A fixture post on a welding table holds a chair frame by its two upright legs. This part lies across the post and carries the leg holders. Two are used in each cell, 400 a year. Dimensions are from the middle of its joint with the post, x along the part.

- The post has a pad 50 wide and 76 high with four M10 threads at x ±11 and ±22 mm in height.
- The legs stand at x ±213. Behind each is a vee block, 44 mm long in x, held from the rear by two M5 screws 16 mm to either side of the leg.
- A toggle clamp stands inboard of each leg, centred 42 mm from it, with M5 screws on a 22 mm square. Its screws reach 7.5 mm into this part.
- Each clamp presses with 1 kN.
- The table turns over, so weight counts; the torch needs room above and below.

The loads stay local: a clamp pushes the leg into the vee and pulls on its own screws, and the arm bends only between the two. At the clamp's outer screws the moment is 1,000 x 31 = 31 N m. Two thread holes leave 32 mm of the 42 mm height there, so the modulus is 32 x 12² / 6 = 768 mm³ and the stress 40 MPa. A 12 mm plate of S235 will do, and it gives the M5 screws full thread.

The blank is laser cut, 470 mm long. Only the middle is 84 mm high, where it covers the post's pad. It then slopes down to 42 mm, just enough for the clamps, which saves weight and leaves the torch room round the legs.

Clamp holes are tapped, so a clamp comes off from the front. The vee blocks' holes are plain 5.5 mm, because their screws come from behind. Four 11 mm holes take the M10 bolts.

The model, in build123d:

```python
"""Front cross arm."""

import math
from functools import cache
from typing import NamedTuple
from build123d import *

DRAFT = 1.2
PITCH = {3: 0.5, 4: 0.7, 5: 0.8, 6: 1, 8: 1.25, 10: 1.5, 12: 1.75, 16: 2}
CLEAR = {3: 3.4, 4: 4.5, 5: 5.5, 6: 6.6, 8: 9, 10: 11, 12: 13.5, 16: 18}
X, Y, Z = Vector(1, 0, 0), Vector(0, 1, 0), Vector(0, 0, 1)
SIDES = (-1, 1)


def plane(origin, way):
    """The plane at origin that looks along way; its x is the product's x where it can be, else y."""
    way = Vector(way).normalized()
    return Plane(origin, x_dir=Y if abs(way.X) > 0.99 else X - way * way.X, z_dir=way)


def contour(circles, inset=0.0):
    """The outline that runs anticlockwise round circles (u, v, r), as a belt does; a negative r is a hollow bend."""
    circles = [(u, v, r - inset) for u, v, r in circles]
    ways = [math.atan2(b[1] - a[1], b[0] - a[0]) - math.asin((b[2] - a[2]) / math.dist(a[:2], b[:2])) for a, b in zip(circles, circles[1:] + circles[:1])]
    touch = lambda c, way: (c[0] + c[2] * math.sin(way), c[1] - c[2] * math.cos(way))
    edges = []
    for k, c in enumerate(circles):
        turn = (ways[k] - ways[k - 1]) % math.tau - math.tau * (c[2] < 0)
        if c[2]:
            edges.append(Edge.make_three_point_arc(touch(c, ways[k - 1]), touch(c, ways[k - 1] + turn / 2), touch(c, ways[k])))
        edges.append(Edge.make_line(touch(c, ways[k]), touch(circles[(k + 1) % len(circles)], ways[k])))
    return Wire(edges)


def corners(u0, u1, v0, v1, r):
    """The circles of a rounded rectangle."""
    return [(u0 + r, v0 + r, r), (u1 - r, v0 + r, r), (u1 - r, v1 - r, r), (u0 + r, v1 - r, r)]


def slab(circles, low, high, parting=None, edge=(0, 0), inset=0.0, on=Plane.XZ):
    """A contour, or one circle, from low to high along on's normal (y, for Plane.XZ), drafted away from its parting and rounded at its two ends."""
    sign = -1 if on == Plane.XZ else 1
    levels = [low, high] if parting is None or not low < parting < high else [low, parting, high]
    wires = []
    for level in levels:
        less = inset + (0 if parting is None else abs(level - parting) * math.tan(math.radians(DRAFT)))
        wire = contour(circles, less) if len(circles) > 1 else Wire.make_circle(circles[0][2] - less).moved(Pos(*circles[0][:2]))
        wires.append(wire.moved(on.offset(sign * level).location))
    solid = Solid.make_loft(wires, ruled=True)
    for radius, end in zip(edge, (0, -1)):
        if radius:
            solid = solid.fillet(radius, solid.faces().sort_by(Axis(on.origin, on.z_dir * sign))[end].edges())
    return solid


def spun(profile, on=Plane.XY):
    """A closed profile of (r, z) or (r, z, corner radius), revolved about on's normal."""
    face = Face(Wire.make_polygon([(p[0], 0, p[1]) for p in profile]))
    for p in profile:
        if len(p) > 2:
            face = face.fillet_2d(p[2], [face.vertices().sort_by_distance((p[0], 0, p[1]))[0]])
    return Solid.revolve(face, 360, Axis.Z).moved(on.location)


class Cut(NamedTuple):
    """A machined feature at each of spots; way points out of the metal."""
    kind: str
    way: Vector
    spots: list
    size: object
    depth: float
    through: bool = False
    pitch: float = 0  # of a thread that is not coarse


def cut_of(kind):
    return lambda way, spots, size, depth, through=False: Cut(kind, Vector(way), [Vector(s) for s in (spots if isinstance(spots, list) else [spots])], size, depth, through)


drilled = cut_of("drill")
tapped = cut_of("tap")  # ISO metric coarse; a blind one is drilled three pitches deeper
LEAD_IN, SINK = 0.5, 2.85
RING_LEAD, RING_LEAD_ANGLE = 1, 20  # ISO 3601-2: the mouth is wider than the free ring


def cutter(cut):
    """What a feature takes away, under the plane z = 0, or over it for a face."""
    if cut.kind == "face":
        return Solid.make_box(*cut.size, cut.depth).moved(Pos(-cut.size[0] / 2, -cut.size[1] / 2))
    if cut.kind == "pocket":
        u, v, r = cut.size
        return slab(corners(-u / 2, u / 2, -v / 2, v / 2, r), -cut.depth, 0, on=Plane.XY)
    if cut.kind == "keyseat":
        u, v = cut.size
        return slab([(0, side * (v - u) / 2, u / 2) for side in SIDES], -cut.depth, 0, on=Plane.XY)
    r, floor = cut.size / 2, -cut.depth
    bevel = {"seat": LEAD_IN, "sink": SINK}.get(cut.kind)
    mouth = [(r + bevel, 0), (r, -bevel)] if bevel else [(r, 0)]
    if cut.kind == "gland":
        mouth = [(r + RING_LEAD * math.tan(math.radians(RING_LEAD_ANGLE)), 0), (r, -RING_LEAD)]
    if cut.kind == "tap" and not cut.through:
        core, end = r - PITCH[cut.size] / 2, floor - 3 * PITCH[cut.size]
        return spun([(0, 0), *mouth, (r, floor), (core, floor), (core, end), (0, end)])
    return spun([(0, 0), *mouth, (r, floor), (0, floor)])


def machine(cuts):
    """Takes the features off the part that is being built, in the order given."""
    for cut in cuts.values():
        tool = cutter(cut)
        add([tool.moved(plane(spot, cut.way).location) for spot in cut.spots], mode=Mode.SUBTRACT, clean=False)


def bolt_holes(way, spots, screw, thickness):
    return drilled(way, spots, CLEAR[screw], thickness, True)


def flat(outline, thickness, cuts={}, edge=0):
    """A plate on z = 0; outline is corner points, or circles as for contour; edge is a chamfer round both faces."""
    with BuildPart() as piece:
        extrude(Face(contour([(*point, 0)[:3] for point in outline])), amount=thickness, dir=Z)
        if edge:
            chamfer(piece.faces().filter_by(Plane.XY).edges(), edge)
        machine(cuts)
    return piece.part


CROSS_ARM_T = 12
CLAMP_HOLES, CLAMP_REACH = [(u, v) for u in (-11, 11) for v in (-11, 11)], 42  # of a toggle clamp, whose spindle lies along its +x
FRONT_ARM = (-235, 235)
LOCATOR_X = 213
FRONT_ARM_CLAMPS = [Pos(side * (LOCATOR_X - CLAMP_REACH), 0, CROSS_ARM_T) * Rot(0, 0, 90 - 90 * side) for side in SIDES]
FRONT_LOCATORS = [Pos(side * LOCATOR_X, 0, CROSS_ARM_T) for side in SIDES]


def clamp_holes(places):
    return [(place * Pos(*hole)).position for place in places for hole in CLAMP_HOLES]


ARM_BOLTS = [(u, v) for u in (-11, 11) for v in (-22, 22)]
LOCATOR_SCREWS = (-16, 16)


def locator_holes(places, thickness):
    return {"locator screws": bolt_holes(Z, [(place * Pos(u, 0)).position for place in places for u in LOCATOR_SCREWS], 5, thickness)}


def arm_cuts(clamps):
    return {"bolts": bolt_holes(Z, [(u, v, CROSS_ARM_T) for u, v in ARM_BOLTS], 10, CROSS_ARM_T), "clamp screws": tapped(Z, clamp_holes(clamps), 5, CROSS_ARM_T, True)}


FRONT_ARM_CUTS = arm_cuts(FRONT_ARM_CLAMPS) | locator_holes(FRONT_LOCATORS, CROSS_ARM_T)


def cross_arm(ends, cuts):
    outline = [(ends[1], -21), (ends[1], 21), (47, 21), (26, 42), (-26, 42), (-47, 21), (ends[0], 21), (ends[0], -21), (-47, -21), (-26, -42), (26, -42), (47, -21)]
    return flat(outline, CROSS_ARM_T, cuts)


@cache
def make_front_cross_arm():
    return cross_arm(FRONT_ARM, FRONT_ARM_CUTS)


result = make_front_cross_arm()
```
